- Guards a cable harness on its way through a hollow, oil-filled reducer in a robot's elbow, and keeps the oil in.
- Datum: floor of its seat in the elbow housing, a 79.91 mm bore 15 mm deep.
- Round it, an input gear with an 84 mm bore turns at up to 610 rpm, then comes an 82 mm throat in the reducer's carrier.
- A lip seal for an 80 mm shaft sits in that carrier, 196 to 206 mm from the datum. It turns round the tube at 60°/s.
- Inside runs a 21 mm harness, which twists with the elbow and rubs on the free end. At the datum it goes on through a 66 mm hole in the housing.
- The housing holds one end only. 400 a year.

The seal fixes the outside at 80 mm, and the same diameter runs the full length. In the 79.91 mm seat this gives a 0.09 mm press fit, which holds the tube and closes its oil joint with no screws. It leaves 2 mm to the spinning gear and 1 mm to the carrier's throat.

A 70 mm bore leaves a 5 mm wall, stiff enough for a tube held at one end, and gives the harness room to twist and bow. The length of 214 mm carries the tube 8 mm past the seal, so the lip never runs near an edge.

It is turned from C45. At 60°/s the lip slides at only 0.04 m/s, so I leave the steel unhardened. Turning alone won't do under the lip, though, as its fine spiral would carry oil out. So the last 20 mm at the free end are turned 0.3 mm over size, then plunge-ground to 80 mm and Ra 0.2 to 0.8 µm. This track begins 2 mm before the seal. Outside, both ends have a slim lead for the press. It narrows the free end only to 78 mm, where seal makers ask for about 75.5 mm, so the seal must go on over a thin mounting sleeve. Inside, a chamfer 4 mm long spares the cables at the free end. At the seat the housing's 66 mm hole stands 2 mm inside the tube's bore and takes the rub, so I ask the housing's designer to round both edges of that hole to 2 mm. The rounding reaches 70 mm across and stays clear of the tube's end face, which begins at 75 mm. The housing doesn't have it yet, and until it does, the edges of that hole can chafe the harness.

CAD program (CadQuery, mm):

```python
"""Elbow tube."""

import cadquery as cq

ELBOW_TUBE = (70, 80, 214)  # bore, across, long; the last 20 at the free end are plunge-ground for the seal, Ra 0.2 to 0.8


def tube_profile(size):
    """Chamfered outside for its seat and its seal, and inside for the harness."""
    inner, outer, length = size[0] / 2, size[1] / 2, size[2]
    end = [(inner, 4), (inner + 2.5, 0), (outer - 1, 0), (outer, 2)]
    return end + [(r, length - z) for r, z in end[::-1]]


profile = tube_profile(ELBOW_TUBE)

result = cq.Workplane("XZ").polyline(profile).close().revolve(360, (0, 0, 0), (0, 1, 0))
```
